An inductive switch must tell the control when a gripper's jaw has reached its end position. This part is the target that it sees.

- It mounts on the jaw's 5.96 mm pivot shaft, whose end stands 8 mm above the housing's top face, and turns with it through 91°.
- The switch, M8 or M12, lies parallel to the top face with its axis 12.5 mm above it, and points at the shaft's axis. Its holder begins 12.3 mm from that axis.
- A fitter must be able to set the target to any angle and fix it there with a small key, without marking the shaft.
- It carries no load but its own inertia. Dry, slightly dusty air.
- Two per gripper, 1,200 a year.

Inductive switches see steel best, so the cam is mild steel, nickel-plated against rust.

The shaft ends 4.5 mm below the switch's axis. The cam is therefore 10 mm high: mounted 3.5 mm above the housing, it grips the shaft with its lower part and reaches 13.5 mm, past the switch's axis.

It is 16 x 8 mm in plan with the bore in the middle. Its nose, narrowed to 3 mm, turns on a radius of about 8 mm and clears the holder by some 4 mm; the switch is pushed forward to its sensing distance.

The other end has a 0.8 mm slit and an M2.5 pinch screw. Clamping all round lets the fitter choose any angle and leaves no mark. The part is milled, reamed, tapped and slit from plain stock. The grip on less than 4 mm of shaft is short, but only the cam's own inertia acts on it.

CAD program (CadQuery, mm):

```python
"""Switch cam: origin on the shaft's axis, in the cam's underside, 3.5 mm above the housing's top face; nose toward +x."""

import cadquery as cq

CLEAR = {2.5: 2.9, 6: 6.6}
EDGE = 0.3  # lead-in of the bore, at the underside
PIVOT_D = 6
CAM_L = 16
CAM_W = 8
CAM_H = 10
CAM_NOSE = 2.5
CAM_SCREW_X = -5.5
SLIT = 0.8

CAM_OUTLINE = [
    (-CAM_L / 2, CAM_W / 2),
    (CAM_L / 2 - CAM_NOSE, CAM_W / 2),
    (CAM_L / 2, CAM_W / 2 - CAM_NOSE),
    (CAM_L / 2, CAM_NOSE - CAM_W / 2),
    (CAM_L / 2 - CAM_NOSE, -CAM_W / 2),
    (-CAM_L / 2, -CAM_W / 2),
]

cam = (
    cq.Workplane("XY")
    .polyline(CAM_OUTLINE)
    .close()
    .extrude(CAM_H)
    .faces("<Z")
    .workplane(origin=(0, 0, 0))
    .hole(PIVOT_D)
    .faces("<Z")
    .edges("%CIRCLE")
    .chamfer(EDGE)
)

slit = (
    cq.Workplane("XY")
    .box(CAM_L / 2, SLIT, CAM_H, centered=(False, True, False))
    .translate((-CAM_L / 2, 0, 0))
)
cam = cam.cut(slit)

result = (
    cam.copyWorkplane(cq.Workplane("XZ", origin=(0, -CAM_W / 2, 0)))
    .pushPoints([(CAM_SCREW_X, CAM_H / 2)])
    .cboreHole(2.5, CLEAR[2.5], CAM_W / 2)
)
```
